A rotary vacuum valve on a laboratory instrument is turned by hand with this lever.
- The valve's rotor has a flat 32.5 mm from its axis, with an M10 thread 19 mm deep that points outward.
- The lever swings 41° each way in a slot 22 mm high, with the thread's axis at mid-height. At 41° the slot's side lies 6.35 mm from that axis.
- Turning takes up to 2 N m and should need no more than 20 N at the hand.
- It is unscrewed for shipping and refitted by the user without tools.
- Wet gloves, saline.
- 60 a year.

The slot allows 12.7 mm, so the lever is half-inch bar at its full diameter, turned only at the ends. It is 108 mm long. The tip is then 140.5 mm from the axis and 2 N m takes 14 N there; held 100 mm out, it takes 20.

The M10 stud is 18 mm long, so the shoulder seats on the flat before the thread bottoms. A relief of 8.1 x 3 mm behind the shoulder lets it close fully. That is the thinnest section: 14.2 N x 108 mm / 52 mm³ = 29 MPa.

Strength therefore does not choose the grade; saline does. Aluminium 7075-T6 is hard and cuts a clean thread, but bare it pits in salt water, and the crust can lock the stud in the rotor. The lever is 6061-T6, which yields at about 275 MPa, anodised 10 µm after machining. The free end is rounded to 3 mm for the palm.

On a smooth bar wet gloves slip when it is screwed in or out. Its outer 58 mm therefore have a straight knurl: 33 V grooves, 1.2 mm apart and 0.5 mm deep, run lengthwise, square to the slip. Lands of 0.25 mm between them spare the gloves. The knurl is cut, not rolled, so the bar keeps its 12.7 mm; the 50 mm next to the shoulder stay plain, for the slot.

The model, in build123d:

```python
"""Valve handle. The shoulder lies on z = 0, the M10 thread points to +z."""

from build123d import *

HANDLE_D = 12.7  # half-inch bar, aluminium 6061-T6, anodised 10 microns after machining
HANDLE_L = 108
HANDLE_THREAD = 18
HANDLE_END_R = 3
HANDLE_RELIEF_D, HANDLE_RELIEF_L = 8.1, 3
HANDLE_KNURL, KNURL_GROOVES, KNURL_DEPTH = 58, 33, 0.5  # straight knurl from the free end, pitch 1.2, cut


def outline(points, plane=Plane.XY):
    with BuildSketch(plane) as sketch:
        turning = sum(a[0] * b[1] - a[1] * b[0] for a, b in zip(points, [*points[1:], points[0]]))
        Polygon(*(points if turning > 0 else points[::-1]), align=None)
    return sketch.sketch


def half_section(*points):
    """Radius and height of a turned shape."""
    return outline(points, Plane.XZ)


r, relief = HANDLE_D / 2, HANDLE_RELIEF_D / 2
with BuildPart() as handle:
    revolve(half_section((0, -HANDLE_L), (r, -HANDLE_L), (r, 0), (relief, 0), (relief, HANDLE_RELIEF_L), (5, HANDLE_RELIEF_L), (5, HANDLE_THREAD - 1), (4, HANDLE_THREAD), (0, HANDLE_THREAD)), Axis.Z)
    fillet(handle.edges().filter_by(GeomType.CIRCLE).group_by(Axis.Z)[0], HANDLE_END_R)
    with Locations((0, 0, HANDLE_KNURL - HANDLE_L)), PolarLocations(r, KNURL_GROOVES, 180 / KNURL_GROOVES):
        side = KNURL_DEPTH * 2 ** 0.5  # a square bar on its corner cuts a V of 90 degrees
        Box(side, side, HANDLE_KNURL, rotation=(0, 0, 45), align=(Align.CENTER, Align.CENTER, Align.MAX), mode=Mode.SUBTRACT)

result = handle.part
```
